Three identical cross bars carry the robot's deck plate; please design the bar. Datum: the robot's centre line, and the top of the frame rails.

The rails are centred 250 mm to each side and offer an M6 thread each, facing up. The deck's underside lies flat on the bar, 20 mm above the rails. Outboard of the rails, the wings are pulled up against the bar's underside by M5 screws at 290 and 315 mm on both sides. The deck's folded skirt passes the bar's ends with its inner face at 339.7 mm, and is held there by an M5 screw at mid-height on the front and rear bars.

At worst, payload, a hand on the deck and the deck's own weight press on one bar with 450 N at mid-span. Outdoor use, rain included. 180 bars a year.

With 20 mm between rails and deck, square bar of that size needs no machining on its faces. Over the 500 mm between rails, 450 N gives 56 N m; 20³/6 = 1.33 cm³, so the stress is 42 MPa. That is easy for 6061-T6, which saves weight over steel and takes threads well.

The bar is sawn to 678.4 ± 0.5 mm, about 1 mm less than the 679.4 mm between the skirt's inner faces. The deck comes down over the bars with its skirt already on, and a bar of the full 679.4 mm would leave no play for the saw or the fold: slightly long, it would stop the deck. At 678.9 mm, the longest bar still leaves 0.5 mm. At each skirt screw, stainless shim rings of 5 x 10 mm take up the gap of about 0.5 mm, so that the screw doesn't bend the skirt. Deck and wing close that gap off once the deck is on, so the shims are glued to the bar's ends beforehand. If they filled the gap, they would take the play away again; so skirt and bar are measured, and each end gets shims 0.1 mm thinner than half the difference, as a rule 0.4 mm. Because the deck lies flat on top, the M6 screws into the rails are countersunk: their 13.4 mm heads leave 3.3 mm of metal to each side.

The wings' four M5 threads are blind, from below and 12 mm deep, and do not break through under the deck. One more M5 in each end takes the skirt. All holes are drilled and tapped in a jig, and the bar stays bare, as 6061 stands rain.

CAD program (CadQuery, mm):

```python
"""Deck bearer. The origin is the bar's middle, 10 mm above the top of the frame rails; x runs across the robot, z up."""

import cadquery as cq

COVER = 2.28
PITCH = {3: 0.5, 4: 0.7, 5: 0.8, 6: 1, 8: 1.25, 10: 1.5, 12: 1.75, 20: 2.5}
CLEAR = {3: 3.4, 4: 4.5, 5: 5.5, 6: 6.6, 8: 9, 10: 11}
DECK_W = 684
BAR = 20
TUBE = 40
FRAME_X = 270
RAIL_X = FRAME_X - TUBE / 2
WING_SCREW_XS = (290, 315)
END_GAP = 0.52  # from each end to the skirt, so that the deck goes down over the bar; shims at the skirt's screws take up all but 0.1
SIDES = (-1, 1)


def tapped(m, depth):
    """A blind thread, drawn at its major diameter, with the tap drill's hole running on under it."""
    core, floor = round(m - PITCH[m], 1), depth + 2 * PITCH[m]
    return (
        cq.Workplane("XZ")
        .polyline([(0, 0), (m / 2, 0), (m / 2, -depth), (core / 2, -depth), (core / 2, -floor), (0, -floor - 0.3 * core)])
        .close()
        .revolve(360, (0, 0), (0, 1))
        .val()
    )


half = DECK_W / 2 - COVER - END_GAP
thread = tapped(5, 12)

bearer = (
    cq.Workplane("XY")
    .box(2 * half, BAR, BAR)
    .faces(">Z")
    .workplane(origin=(0, 0, 0))
    .pushPoints([(s * RAIL_X, 0) for s in SIDES])
    .cskHole(CLEAR[6], 2.24 * 6, 90)  # for ISO 10642 heads
    .faces("<Z")
    .workplane(origin=(0, 0, 0))
    .pushPoints([(s * x, 0) for s in SIDES for x in WING_SCREW_XS])
    .cutEach(lambda loc: thread.moved(loc), useLocalCoords=True)
)
for end in ("<X", ">X"):
    bearer = (
        bearer.faces(end)
        .workplane(origin=(0, 0, 0))
        .pushPoints([(0, 0)])
        .cutEach(lambda loc: thread.moved(loc), useLocalCoords=True)
    )

result = bearer
```
